This door closes the battery bay in the underside of a floor-cleaning robot, 6 mm above the floor, and a 42 g cell rests on it. Measured from the opening's centre and the outer face, the opening is 30.5 × 74.5 mm and 1.6 mm deep to a ledge; at the +y end it continues as a rounded recess 11.1 mm wide, centred on a pilot hole for a 2.2 mm thread-forming screw at y = 41.5. At the other end the 2 mm floor has two free spaces behind it at x = ±8, each 6.8 mm wide, 2 mm high and 5.2 mm deep; the ledge is open for 7 mm in front of them. Owners open it with a screwdriver, and 200,000 are needed a year.

The cell's 0.4 N is a small load, so the door needs only one screw and a hold at the far end. It is a 30 × 74 mm plate, 1.6 mm thick, which lies flush with 0.25 mm of gap all round.

Two tongues, 6 mm wide and 1.4 mm thick, reach 2.6 mm past the end and overlap the floor by 2.35 mm. They pass 0.1 mm above its inner face, so the door is tipped in and then swung shut. A rounded tab at the other end has a 2.5 mm hole for the screw, whose head sits in a recess 0.3 mm deep.

It is moulded in ABS. Nothing lies under the tongues' free ends, so the mould's parting can step up beneath them and no side core is needed. A shallow oval recess lies beside the tab.

The part in FreeCAD (millimetres):

```python
"""Battery door, drawn where it sits in the robot: z = 0 is the floor and z points up into the bay. The brief's datum, the opening's centre on the outer face, is at (-94.5, 0, 6)."""

import FreeCAD as App
import Part
from FreeCAD import Vector

WALL = 2
SCREW_HOLE = 2.5
BASE_Z = 6
FLOOR_Z = BASE_Z + WALL
DOOR_X = -94.5
DOOR_W = 30
DOOR_L = 74
DOOR_T = 1.6
TAB_W, TAB_Y, TAB_RIM = 10.6, 41.5, 1.3
DOOR_MARK = (6, 15, 28)  # oval beside the tab: width, length, place
TONGUE_W, TONGUE_T, TONGUE_L, DOOR_TONGUE_X = 6, 1.4, 2.6, 8


def band(width, y0, y1, z0, z1, x):
    return Part.makeBox(width, y1 - y0, z1 - z0, Vector(x - width / 2, y0, z0))


def slot(width, y0, y1, height, round_start=True):
    """Stands on BASE_Z, with its round ends centred at y0 and y1; the end at y0 can be square."""
    r = width / 2
    a = Vector(DOOR_X - r, y0, BASE_Z)
    b = Vector(DOOR_X + r, y0, BASE_Z)
    c = Vector(DOOR_X + r, y1, BASE_Z)
    d = Vector(DOOR_X - r, y1, BASE_Z)
    if round_start:
        start = Part.Arc(a, Vector(DOOR_X, y0 - r, BASE_Z), b)
    else:
        start = Part.LineSegment(a, b)
    end = Part.Arc(c, Vector(DOOR_X, y1 + r, BASE_Z), d)
    curves = [start, Part.LineSegment(b, c), end, Part.LineSegment(d, a)]
    wire = Part.Wire([curve.toShape() for curve in curves])
    return Part.Face(wire).extrude(Vector(0, 0, height))


DOOR_TONGUES = [DOOR_X - DOOR_TONGUE_X, DOOR_X + DOOR_TONGUE_X]
LEDGE_Z = BASE_Z + DOOR_T

front = -DOOR_L / 2
panel = band(DOOR_W, front, DOOR_L / 2, BASE_Z, LEDGE_Z, DOOR_X)
corners = [e for e in panel.Edges if e.BoundBox.ZLength > DOOR_T / 2]
panel = panel.makeFillet(0.6, corners)

parts = [slot(TAB_W, TAB_Y - TAB_W, TAB_Y, DOOR_T, round_start=False)]
for x in DOOR_TONGUES:
    parts.append(band(TONGUE_W, front, front + TONGUE_T, LEDGE_Z, FLOOR_Z + 0.1, x))
    parts.append(band(TONGUE_W, front - TONGUE_L, front + TONGUE_T, FLOOR_Z + 0.1, FLOOR_Z + 0.1 + TONGUE_T, x))
door = panel.multiFuse(parts).removeSplitter()

mark_reach = (DOOR_MARK[1] - DOOR_MARK[0]) / 2
door = door.cut(slot(DOOR_MARK[0], DOOR_MARK[2] - mark_reach, DOOR_MARK[2] + mark_reach, 0.3))
# the tab is sunk inside a rim
door = door.cut(slot(TAB_W - 2 * TAB_RIM, DOOR_L / 2, TAB_Y, 0.3, round_start=False))
door = door.cut(Part.makeCylinder(SCREW_HOLE / 2, DOOR_T + 2, Vector(DOOR_X, TAB_Y, BASE_Z - 1)))

result = door.removeSplitter()
Part.show(result)
```
